The base of a robot's claw bolts to the end of a hollow wrist spindle and holds together the claw's motor and its two side plates. Take the spindle's end face and axis as datum. The spindle has a 78 mm flange, a 33 mm bore and four M6 threads at ±11 by ±29 mm. A 32 mm gearmotor lies in the bore with its face 10 mm beyond the datum; it has a 16 mm pilot and four M3 threads on a 26 mm circle. The side plates stand 40 mm apart, each held by two M6 screws at ±42 mm, 8 mm above the datum. To grip, the motor's screw pulls a nut toward the spindle with 4.4 kN. The claw also carries 27 kg, 228 mm beyond the datum. Yearly need: 40.

When the claw grips, the nut is pulled toward the spindle, so the motor is pulled outward. I therefore put the motor behind a web. It presses on metal, and its small M3 screws carry only the opening force and the motor's torque.

The part is a 40 x 100 x 16 mm block milled from 6061-T6. A 32.2 mm recess, 10 mm deep, takes the motor's nose and leaves a 6 mm web with a 16 mm hole for the pilot. The grip force shears that web round the recess: 4,400/(π x 32.2 x 6) = 7 MPa. Bending is far harder on the block. The pull comes back through the side plates, so each end takes 2,200 N at 42 mm from the axis, while the motor presses about 8 mm from it: 2,200 x 34 = 74,800 N mm. Across the middle, the web and the 3.9 mm walls beside the recess have a section modulus of 424 mm³. That makes 176 MPa, even without help from the spindle's flange, and 6061-T6 yields at 240 MPa.

The block's width sets the side plates 40 mm apart. Their M6 threads are cut into its long faces, at ±42 mm, clear of the spindle screws at ±29 mm. The spindle and motor screws are countersunk, so the outer face stays flat.

The model, in CadQuery:

```python
"""Palm. The spindle's end face is at z = 88, and z points away from the spindle."""

import cadquery as cq

PITCH = {6: 1}
TAP_DRILL = {6: 5}
CLEARANCE = {3: 3.4, 6: 6.6}
SUNK = {3: 6.72, 6: 13.44}  # head diameter
PALM_Z = 88
PALM_TOP = 104
PALM_X = 20
JAW_PLATE = 6


def tapped_hole(d, grip, length):
    """The thread runs two pitches past the screw's tip, and the tap drill three more."""
    thread = round(length + 2 * PITCH[d] + 0.4)
    drilled, core = thread + 3 * PITCH[d], TAP_DRILL[d]
    return (
        cq.Workplane("XY")
        .polyline([
            (-grip, 0),
            (-grip, d / 2),
            (-thread, d / 2),
            (-thread, core / 2),
            (-drilled, core / 2),
            (-drilled - 0.3 * core, 0),
        ])
        .close()
        .revolve(360, (0, 0, 0), (1, 0, 0))
    )


# Block, with the grip motor's seat bored from below
part = (
    cq.Workplane("XY", origin=(0, 0, PALM_Z))
    .rect(2 * PALM_X, 100)
    .extrude(PALM_TOP - PALM_Z)
    .edges("|Z")
    .fillet(2)
    .faces("<Z")
    .workplane(origin=(0, 0, PALM_Z))
    .cboreHole(16, 32.2, 10)
)

# Palm screws
part = (
    part.faces(">Z")
    .workplane(origin=(0, 0, PALM_TOP))
    .rarray(22, 58, 2, 2)
    .cskHole(CLEARANCE[6], SUNK[6], 90)
)

# Small motor screws
part = (
    part.faces(">Z")
    .workplane(origin=(0, 0, PALM_TOP))
    .polarArray(26 / 2, 45, 360, 4)
    .cskHole(CLEARANCE[3], SUNK[3], 90, depth=6.5)
)

# Palm plate screws, the same set on the left and on the right
plate_holes = (
    tapped_hole(6, JAW_PLATE, 16)
    .translate((PALM_X + JAW_PLATE, 42, PALM_Z + 8))
    .mirror("XZ", union=True)
    .mirror("YZ", union=True)
)

result = part.cut(plate_holes)
```
